A signal tower and a camera, 0.5 kg together, hang under the middle of a truck's sensor beam. Lengths x are from the truck's rear face, heights from the floor. The beam's underside is at 1710, from x = 25 to 105, with its edges rounded to a radius of 6. The tower's top flange, 100 x 30, takes M4 screws from below at x = 102, 43 mm to each side; its lead goes up at x = 85, and its body is 66 in diameter about x = 98. The camera is 50 wide. Its back stands upright at x = 139, with M4 threads on the centre line at 1625 and 1655 for button-head screws (ISO 7380), whose heads are 2.2 high. Another lead passes 70 mm to the left of centre. 200 a year, indoors.

One bent strip serves both devices: a flat under the beam for the tower and a leg in front for the camera. The flat runs from x = 45 and is welded to the beam over 54 mm, as far as the beam's rounded edge.

The tower's screws come from below with the beam above them, so there is no room for nuts. S235 of 4.76 mm takes M4 threads more than one diameter deep, and that sets the thickness. It also leaves 3.2 mm between the leg and the tower's body, room for the heads of the camera's screws.

The flat is 104 wide, to cover the 100 mm flange and stay clear of the lead on the left. Ahead of the tower's screws it narrows to the camera's 50 before the bend, so only the narrow part is bent. A 20 mm hole passes the tower's lead. Laser cutting makes the outline; the screw holes are drilled.

The part in FreeCAD (millimetres):

```python
"""Hanger."""

import math
import FreeCAD as App
import Part
from FreeCAD import Vector

T5 = 4.76
CLEAR = {3: 3.4, 4: 4.5, 5: 5.5, 6: 6.6, 8: 9, 10: 11}  # ISO 273, medium
SIDES = (-1, 1)  # right, left
PORTAL_TOP = 1840
POST_CABLE_HOLE = 20
PORTAL_BEAM = (80, 130)
PORTAL_LOW = PORTAL_TOP - PORTAL_BEAM[1]
TOWER_X = 98
TOWER_SCREW_Y = 43
TOWER_LEAD_X = 85
HANGER_X, HANGER_LOW, HANGER_W, HANGER_T = (45, 139), 1600, (104, 50), T5
CAMERA_SCREWS = [(0, 1625), (0, 1655)]


def drill(d, depth, axis, *seats):
    """Holes down from each seat; depth is that of the full diameter."""
    return [Part.makeCylinder(d / 2, depth, seat, axis * -1) for seat in seats]


def contour(*corners):
    """A face through corners (x, y) or (x, y, radius), listed anticlockwise."""
    runs = []
    for k, (x, y, *radius) in enumerate(corners):
        here = Vector(x, y, 0)
        if not radius:
            runs.append([here])
            continue
        back, on = ((Vector(*corners[j % len(corners)][:2], 0) - here).normalize() for j in (k - 1, k + 1))
        half = back.getAngle(on) / 2
        leg, bulge = radius[0] / math.tan(half), radius[0] / math.sin(half) - radius[0]
        runs.append([here + back * leg, here + (back + on).normalize() * bulge, here + on * leg])
    edges = []
    for run, following in zip(runs, runs[1:] + runs[:1]):
        if len(run) == 3:
            edges.append(Part.Arc(*run).toShape())
        if (following[0] - run[-1]).Length > 1e-6:
            edges.append(Part.LineSegment(run[-1], following[0]).toShape())
    return Part.Face(Part.Wire(edges))


FRONT = Vector(1, 0, 0)
UP = Vector(0, 0, 1)

(rear, front), (wide, narrow) = HANGER_X, HANGER_W
profile = contour((rear, PORTAL_LOW - HANGER_T), (front - HANGER_T, PORTAL_LOW - HANGER_T, 6.5), (front - HANGER_T, HANGER_LOW), (front, HANGER_LOW), (front, PORTAL_LOW, 6.5 + HANGER_T), (rear, PORTAL_LOW))
profile.Placement = App.Placement(Vector(0, wide / 2, 0), App.Rotation(Vector(1, 0, 0), 90))
hanger = profile.extrude(Vector(0, -wide, 0))

# it narrows to the camera's width ahead of the bend
outline = contour((rear, -wide / 2, 5), (TOWER_X + 12, -wide / 2, 5), (front - 14, -narrow / 2, 5), (front, -narrow / 2), (front, narrow / 2), (front - 14, narrow / 2, 5), (TOWER_X + 12, wide / 2, 5), (rear, wide / 2, 5))
outline.translate(Vector(0, 0, HANGER_LOW))
hanger = hanger.common(outline.extrude(Vector(0, 0, PORTAL_LOW - HANGER_LOW)))

holes = drill(4, HANGER_T, UP, *[Vector(TOWER_X + 4, s * TOWER_SCREW_Y, PORTAL_LOW) for s in SIDES])
holes += drill(POST_CABLE_HOLE, HANGER_T, UP, Vector(TOWER_LEAD_X, 0, PORTAL_LOW))
holes += drill(CLEAR[4], HANGER_T, FRONT, *[Vector(front, y, z) for y, z in CAMERA_SCREWS])
hanger = hanger.cut(holes).removeSplitter()

result = hanger
Part.show(result)
```
